This frame holds the drive of a small syringe behind an instrument's upright bulkhead. We need 400 a year.

- Datum: the bulkhead's rear face, the syringe's centre line, and the height of the push arm at the top of its stroke.
- The 8 mm push arm passes forward through the frame and travels 60 mm down.
- Bulkhead holes for M3: 22 mm either side, 56 mm down; 7 mm either side, 15 mm up. Screws come from the front.
- Lead screw motor: 42.3 mm square, 22 mm boss, M3 holes at 31 mm pitch, face 79 mm down, screw axis 26.5 mm back.
- Guide rod: 111 mm long, 56.5 mm back, M3 thread in each end.
- An M5 x 0.5 sensor looks down on the slide, 10 mm to the left and 44.5 mm back.
- Force along the screw: 10 N in work, up to 200 N if the motor drives the arm against its stop.

Everything here hangs on one upright face and two level ones, so a folded channel does it without tooling: 1.5 mm DC01, laser-cut, bent and zinc-plated. It is 56 mm wide, and its flanges reach 65.5 mm back, 9 mm past the guide rod's axis. The rod is screwed between them and ties their free ends.

The motor hangs under the lower flange, its edge just clear of the bend. A 74 x 14 mm slot leaves 3 mm round the push arm at every point of its stroke. Four pressed-in nuts take the screws from the front, since 1.5 mm of sheet is too thin for an M3 thread.

In work, 10 N bends the lower flange with about 11 MPa. A stall at 200 N would bring some 220 MPa at the bend if the flange stood alone, which can make this steel yield. The rod shares that load, but the motor's current should still be limited.

The model, in CadQuery:

```python
"""Feed frame, in the instrument's coordinates: x to the right, y to the rear, z up.
The brief's datum lies at x -94, y 357.5, z 207."""

import cadquery as cq

CHASSIS = 1.5
CLINCH_HOLE = 4.2
BULKHEAD = 356
BEHIND = BULKHEAD + CHASSIS
SYRINGE_X = -94
SYRINGE_STROKE = 60
PUSH_Z = 207
FEED_Y, FEED_ROD_Y, FEED_Z = 384, 414, (128, 242)

FEED_EYE = (SYRINGE_X - 10, 402)  # home sensor
FEED_SCREWS = [(x, 151) for x in (-22, 22)]
BEZEL_SCREWS = [(x, 222) for x in (-7, 7)]

x, reach = (SYRINGE_X - 28, SYRINGE_X + 28), FEED_ROD_Y + 9 - BEHIND
width, height = x[1] - x[0], FEED_Z[1] - FEED_Z[0]

# Sheet with its top and bottom flanges bent to the rear
inside = (
    cq.Workplane("XY", origin=(x[0], BEHIND + CHASSIS, FEED_Z[0] + CHASSIS))
    .box(width, reach - CHASSIS, height - 2 * CHASSIS, centered=False)
    .edges("|X and <Y")
    .fillet(CHASSIS)
)
frame = (
    cq.Workplane("XY", origin=(x[0], BEHIND, FEED_Z[0]))
    .box(width, reach, height, centered=False)
    .edges("|X and <Y")
    .fillet(2 * CHASSIS)
    .cut(inside)
)

# Slot and clinch holes in the upright wall
wall_holes = (
    cq.Workplane("XZ", origin=(SYRINGE_X, BEHIND, 0))
    .moveTo(0, PUSH_Z - SYRINGE_STROKE / 2)
    .slot2D(SYRINGE_STROKE + 14, 14, 90)
    .pushPoints(FEED_SCREWS + BEZEL_SCREWS)
    .circle(CLINCH_HOLE / 2)
    .extrude(-CHASSIS)
)

# Stepper and rod screw in the bottom flange
bottom_holes = (
    cq.Workplane("XY", origin=(SYRINGE_X, FEED_Y, FEED_Z[0]))
    .circle(22.2 / 2)
    .pushPoints([(-15.5, -15.5), (-15.5, 15.5), (15.5, -15.5), (15.5, 15.5), (0, FEED_ROD_Y - FEED_Y)])
    .circle(3.4 / 2)
    .extrude(CHASSIS)
)

# Top flange: opening over the lead screw, which ends 12.5 mm below it, then rod screw and home sensor
top_holes = (
    cq.Workplane("XY", origin=(SYRINGE_X, FEED_Y, FEED_Z[1]))
    .circle(10 / 2)
    .pushPoints([(0, FEED_ROD_Y - FEED_Y)])
    .circle(3.4 / 2)
    .pushPoints([(FEED_EYE[0] - SYRINGE_X, FEED_EYE[1] - FEED_Y)])
    .circle(5 / 2)
    .extrude(-CHASSIS)
)

result = frame.cut(wall_holes).cut(bottom_holes).cut(top_holes)
```
